Four ball screws raise the lifting plate of a carrier robot. A part is needed between each nut's flange and the plate's underside, so that the nut can be fitted to it on the bench and the plate joined later from above.

The datum is the plate's underside at its lowered position, on the screw's axis. The screw is 20 mm across with a 5 mm lead, and its thread ends 59 mm above the datum. The plate rises 62.4 mm at most, and the nut's top must stay a full lead below the thread's end.

The nut's flange is 58 mm across with two flats 44 mm apart. It has six 6.6 mm holes on a 47 mm circle, none at the flats. The plate has two 7 mm holes on the same circle, over the flats. One corner may carry 2.8 kN. We need 1,200 a year.

Screw length sets the thickness. With the nut directly under the plate, its top would end 3.4 mm beyond the thread. To stay 5 mm short of the end the spacer must be at least 8.4 mm thick; 9.53 mm plate leaves 6.1 mm.

The same thickness gives M6 screws enough thread from both sides. Six tapped holes take the nut's screws from below. Two more, over the nut's flats, take the plate's screws from above, so neither set gets in the other's way.

I make it a plain ring, laser cut from S235, tapped and zinc plated. The 24 mm bore clears the screw by 2 mm all round. At 62 mm outside it stands slightly proud of the nut's flange and leaves 4.5 mm of metal beyond each thread. The 2.8 kN passes through it in compression, which is nothing for a steel ring of this size.

The model, in CadQuery:

```python
"""Nut spacer. It lies on the nut's flange at z = 0; its top, at z = 9.53, meets the lifting plate's underside, which is the brief's datum."""

import math
import cadquery as cq

SCREW_D = 20
NUT_PCD = 47
NUT_SPACER = (62, 9.53)  # keeps the nut a lead short of the thread's end


def polar(r, angle):
    return r * math.cos(math.radians(angle)), r * math.sin(math.radians(angle))


def circle_of(r, count, start=0):
    return [polar(r, start + k * 360 / count) for k in range(count)]


NUT_ANGLES = (45, 90, 135, 225, 270, 315)
NUT_HOLES = [polar(NUT_PCD / 2, angle) for angle in NUT_ANGLES]
SPACER_HOLES = circle_of(NUT_PCD / 2, 2)

result = (
    cq.Workplane("XY")
    .circle(NUT_SPACER[0] / 2)
    .circle((SCREW_D + 4) / 2)
    .pushPoints(NUT_HOLES + SPACER_HOLES)
    .circle(6 / 2)  # M6: six for the nut, two for the lifting plate
    .extrude(NUT_SPACER[1])
)
```
